- Rear half of a toy robot's hollow, bent right arm. It closes against a front half on the arm's middle plane.
- Measured from the shoulder's axis, x outward and y up, with the arm lowered, in mm.
- Shoulder: a fixed ball of radius 9.8 round the axis. The arm swings 60 degrees over it without rubbing.
- Drive: a lever 8 wide and 4 thick, half of it in this part, runs from the axis to an eye at (15.2, -11.2). The arm hangs on that eye.
- Hand: starts at (31.4, -38.2), turned 25.5 degrees. Its neck is 6.4 wide and reaches 4.8 behind the plane. Its flange, 8 wide and 5.8 deep, lies 2.05 to 3.45 inside the arm.
- A child may twist the arm about the shoulder with 0.34 N m.
- The front must show no fasteners.
- Two leads pass through the arm to a lamp in the hand.
- 300,000 a year.

Everything this half meets lies on the middle plane, so it is a plain half shell that leaves its mould straight backward. It is injection moulded in white ABS with 1.7 mm walls, light enough for a small drive to lift.

The screws come in from this side, which keeps the front clean. One sits in the lever's eye, the other in the forearm at (26.3, -28.3). Each has a tube 6.4 mm across with a well for the head and a 1.4 mm floor under it. A recess of 4.1 mm takes the tip of the front half's boss, so the halves line up by themselves.

The lever lies in a notch 8.2 mm wide. The eye is 18.9 mm from the axis and its joint is round, so the arm would turn on it if the notch's sides, about 8.5 mm nearer the axis, did not stop it. A twist of 0.34 N m thus puts 0.34 / 0.0085 = 40 N on the eye and as much, the other way, on a side of the notch. Even if this half takes it all there, on 1.1 x 2 mm of wall, that is 18 MPa, and ABS yields at about 40.

At the shoulder the shell is hollowed to a radius of 10.3 mm, half a millimetre clear of the ball. At the wrist, a slot behind a narrower opening traps the hand's flange. Upper arm and forearm each have a shallow sunk panel.

The part in CadQuery (millimetres):

```python
"""Right arm rear. Built with x outward, y up and z forward, then mirrored, so that outward is -x in the result."""

from math import atan2, cos, degrees, radians, sin, tan
import cadquery as cq

LIMB_WALL = 1.7
RIB_DRAFT = 0.6
PLAY = 0.1
BOSS_D = 4.0
CLEAR_D = 2.3
WELL_D = 4.2
TUBE_D = 6.4
FLOOR = 1.4
SPIGOT = 0.8
BALL_R = 9.8
LEVER_T = 2
CUP_GAP = 0.5
UPPER_ARM = ([(2.7, -13.1, 0.8), (7.1, -20, 18), (12.4, -25.8, 1.6), (25.8, -11.7, 1.6), (20.6, -2.9, 22), (11.9, 6.8, 0.8), (8.9, -4.1, 9.4)],
             [(6.8, -10.9, 0.8), (9.7, -16.7, 10), (14.3, -21.2, 1.6), (21.4, -13.8, 1.6), (17.6, -6.5, 12), (12.2, -0.6, 0.8), (10.6, -4.9, 8)], 10)
FOREARM = ([(13.6, -27.2, 1.5), (17.3, -36.3, 11), (25.4, -41.1, 2), (37.9, -35.2, 3), (36.2, -22.7, 30), (29.6, -10.1, 1.5)],
           [(18.7, -24.5, 1.6), (21.5, -32.1, 7), (26.8, -38.2, 1.8), (33.3, -35.3, 2), (31.8, -25, 16), (26.9, -15.6, 1.4)], 11)
ELBOW = ([(9.6, -19.8, 1), (19.6, -29.3, 1), (30.9, -17.4, 1), (20.8, -7.9, 1)], [(13.4, -18.2, 0.8), (21.3, -25.7, 0.8), (27, -19, 0.8), (19.3, -11.8, 0.8)], 8.6)
ARM_SCREWS = [(15.2, -11.2), (26.3, -28.3)]
WRIST, WRIST_ANGLE = (31.4, -38.2), 25.5
WRIST_NECK, WRIST_FLANGE = (3.2, 4.8), (4.0, 5.8)  # half width and half depth


def turned(corners, angle, to=(0, 0)):
    c, s = cos(radians(angle)), sin(radians(angle))
    return [(to[0] + x * c - y * s, to[1] + x * s + y * c, r) for x, y, r in corners]


def oblong(x0, x1, y0, y1, r=0):
    return [(x0, y0, r), (x1, y0, r), (x1, y1, r), (x0, y1, r)]


def inset(corners, by):
    """An anticlockwise outline of corners (x, y, radius) with every edge moved inward."""
    moved = []
    for before, (x, y, r), after in zip(corners[-1:] + corners[:-1], corners, corners[1:] + corners[:1]):
        a = cq.Vector(x - before[0], y - before[1], 0).normalized()
        b = cq.Vector(after[0] - x, after[1] - y, 0).normalized()
        step = cq.Vector(-a.y - b.y, a.x + b.x, 0) * (by / (1 + a.dot(b)))
        moved.append((x + step.x, y + step.y, r and max(r - by * (1 if a.cross(b).z > 0 else -1), 0.3)))
    return moved


def rounded_wire(corners, z):
    """A closed wire at z of lines and arcs round corners (x, y, radius)."""
    points, count = [cq.Vector(x, y, z) for x, y, _ in corners], len(corners)
    sides = [points[(k + 1) % count] - points[k] for k in range(count)]
    turns = [sides[k - 1].getAngle(sides[k]) for k in range(count)]
    wanted = [c[2] * tan(turn / 2) for c, turn in zip(corners, turns)]
    room = [min(1, 0.94 * sides[k].Length / (wanted[k] + wanted[(k + 1) % count] + 1e-9)) for k in range(count)]
    backs = [wanted[k] * min(room[k - 1], room[k]) for k in range(count)]
    ends = [(p - sides[k - 1].normalized() * backs[k], p + sides[k].normalized() * backs[k]) for k, p in enumerate(points)]
    edges = []
    for k, (start, end) in enumerate(ends):
        if backs[k]:
            edges.append(cq.Edge.makeTangentArc(start, sides[k - 1], end))
        edges.append(cq.Edge.makeLine(end, ends[(k + 1) % count][0]))
    return cq.Wire.assembleEdges(edges)


def slab(corners, z0, z1, draft=RIB_DRAFT):
    """A prism with its outline at z0, drafted toward z1; a negative draft widens it."""
    far = inset(corners, abs(z1 - z0) * tan(radians(draft)))
    return cq.Solid.makeLoft([rounded_wire(corners, z0), rounded_wire(far, z1)], True)


def peg(at, d, z0, z1, draft=RIB_DRAFT):
    """A round pin of diameter d at z0 that narrows toward z1."""
    height = abs(z1 - z0)
    if draft:
        pin = cq.Solid.makeCone(d / 2, d / 2 - height * tan(radians(draft)), height)
    else:
        pin = cq.Solid.makeCylinder(d / 2, height)
    return pin.moved(cq.Location(cq.Plane((at[0], at[1], z0), (1, 0, 0), (0, 0, z1 - z0))))


def post(at, d, tip, root):
    """A round post of diameter d at its tip that widens toward its root."""
    return peg(at, d, tip, root, -RIB_DRAFT)


def pillow(rim, face, depth, wall=0):
    """Half a cushion: the outline rim on the parting, rounding over to the flat face at depth. With wall, the room inside it."""
    rim, face, last = inset(rim, wall), inset(face, 0.45 * wall), radians(84)
    sections = []
    for angle in (last * k / 5 for k in range(6)):
        rise = sin(angle) / sin(last)
        blend = 0.2 * rise + 0.8 * (1 - cos(angle)) / (1 - cos(last))
        corners = [[a + (b - a) * blend for a, b in zip(p, q)] for p, q in zip(rim, face)]
        sections.append(rounded_wire(corners, -rise * (depth - wall)))
    return cq.Solid.makeLoft(sections)


NECK_ANGLE = degrees(atan2(ARM_SCREWS[0][1], ARM_SCREWS[0][0]))
LEVER_NECK_W = 8


def arm_body(wall):
    upper, fore, elbow = [pillow(*segment, wall) for segment in (UPPER_ARM, FOREARM, ELBOW)]
    return cq.Workplane(obj=upper.fuse(fore, elbow))


def arm_notches():
    """Openings on the seam for the shoulder's ball, the lever and the wrist."""
    r = BALL_R + CUP_GAP
    ball = cq.Workplane("XY").moveTo(r, 0).threePointArc((0, r), (-r, 0)).close().revolve(180, (0, 0), (-1, 0))
    half = LEVER_NECK_W / 2 + PLAY
    lever = slab(turned(oblong(0, 13.6, -half, half), NECK_ANGLE), 0, -LEVER_T - 0.05)
    wrist = [slab(turned(oblong(-w - PLAY, w + PLAY, y0, y1), WRIST_ANGLE, WRIST), 0, -d - PLAY)
             for (w, d), y0, y1 in ((WRIST_NECK, -2, 3), (WRIST_FLANGE, LIMB_WALL + 0.25, LIMB_WALL + 2))]
    return cq.Workplane("XY").newObject([ball.val(), lever, *wrist])


ARM_FIXINGS = [(ARM_SCREWS[0], LEVER_T), (ARM_SCREWS[1], 0)]

# half the limb's shell, less the openings on its seam
arm = arm_body(0).cut(arm_body(LIMB_WALL)).cut(arm_notches())

# at each screw a tube, with a well that takes the tip of the boss in front
clip = arm_body(LIMB_WALL / 2)
for at, web in ARM_FIXINGS:
    arm = arm.union(cq.Workplane(obj=post(at, TUBE_D, -web, -20)).intersect(clip))
for at, web in ARM_FIXINGS:
    tip = -web - SPIGOT
    arm = (
        arm.cut(peg(at, BOSS_D + PLAY, tip, 0.5, 0))
        .cut(peg(at, CLEAR_D, 0, tip - 2, 0))
        .cut(post(at, WELL_D, tip - FLOOR, -50))
    )

# shallow panels in the flat faces
for _, face, depth in (UPPER_ARM, FOREARM):
    arm = arm.cut(slab(inset(face, 0.7), -(depth - 0.45), -(depth + 0.2), -35))

result = arm.mirror("YZ")
```
